Two flat 2 mm decks in a delivery robot's waist, with 32 mm between them, carry the front of the upper bay. Two of these parts join them into a stiff box, one on each side. Measured from the drive axle's middle, the frame holds the decks from 47 mm ahead of it rearward, and the bay's edge is 226 mm ahead, where a person may lean with 200 N. Both decks have M4 screw holes 81 mm off the middle, at 58, 123 and 135 mm ahead. Cables pass from 90 mm off the middle outward, and a bent tab of the lower deck begins 216 mm ahead. The robots stay indoors, and 6,000 parts are needed a year.

Alone, a 2 mm steel deck about 400 mm wide would sag some 7 mm: 200 x 179³ / (3 x 210,000 x 267). Joined 34 mm apart, the two decks work as flanges instead, and the part between them only has to carry shear.

That shear is modest. The lean makes 200 N x 179 mm = 36 N m, or 1,050 N in each deck, which six M4 screws share at about 175 N each.

So it is a channel of 2 mm DC01, laser-cut, bent and zinc plated: 32 mm high to fill the gap, 165 mm long, from 47 to 212 mm ahead. Its web stands 70 mm off the middle, and 18 mm lips reach out to 88 mm, short of the cables. Each lip has three 5.4 mm holes for clinch nuts, so that nobody has to hold a nut between the decks. Turned over, the same part fits the other side.

CAD program (OpenSCAD, mm):

```openscad
/*
Nose web, drawn as the left one (+x), with the front toward -y.

x and y count from the drive axle's middle, z from midway between the two decks.
*/

$fn = 96;
eps = 0.5;

SIDES = [1, -1];  // upper lip, lower lip
CLINCH_HOLE = 5.4;
SHEET = 2;
NOSE_WEB_X = [70, 88];
NOSE_WEB_Y = [-212, -47];
NOSE_SCREW_Y = [-58, -123, -135];
FLOOR_DECK_Z = 599;
BAY_CLEAR = 310;
CEILING_Z = FLOOR_DECK_Z + BAY_CLEAR;
LOWER_LEVEL_Z = -346;

MOTOR_DECK_Z = CEILING_Z + LOWER_LEVEL_Z;
WAIST_H = FLOOR_DECK_Z - MOTOR_DECK_Z - 2 * SHEET;

web = NOSE_WEB_X[0];
lips = NOSE_WEB_X[1];
front = NOSE_WEB_Y[0];
rear = NOSE_WEB_Y[1];
half = WAIST_H / 2;

// A rectangle from left to right, with its two left corners rounded.
module rounded_left(left, right, half, r) {
    hull() {
        for (side = SIDES)
            translate([left + r, side * (half - r)])
                circle(r);
        translate([left + r, -half])
            square([right - left - r, 2 * half]);
    }
}

// The bent sheet; inside radii are one thickness.
module section() {
    difference() {
        rounded_left(web, lips, half, 2 * SHEET);
        rounded_left(web + SHEET, lips + eps, half - SHEET, SHEET);
    }
}

// Holes through both lips, from just over each screw's place to depth under it.
module holes(d, depth = 8) {
    for (way = SIDES, y = NOSE_SCREW_Y)
        translate([lips - 7, y, way * (half + SHEET)])
            rotate([way > 0 ? 180 : 0, 0, 0])
                translate([0, 0, -eps])
                    cylinder(d = d, h = depth + eps);
}

difference() {
    translate([0, rear, 0])
        rotate([90, 0, 0])
            linear_extrude(height = rear - front)
                section();
    holes(CLINCH_HOLE);
}
```
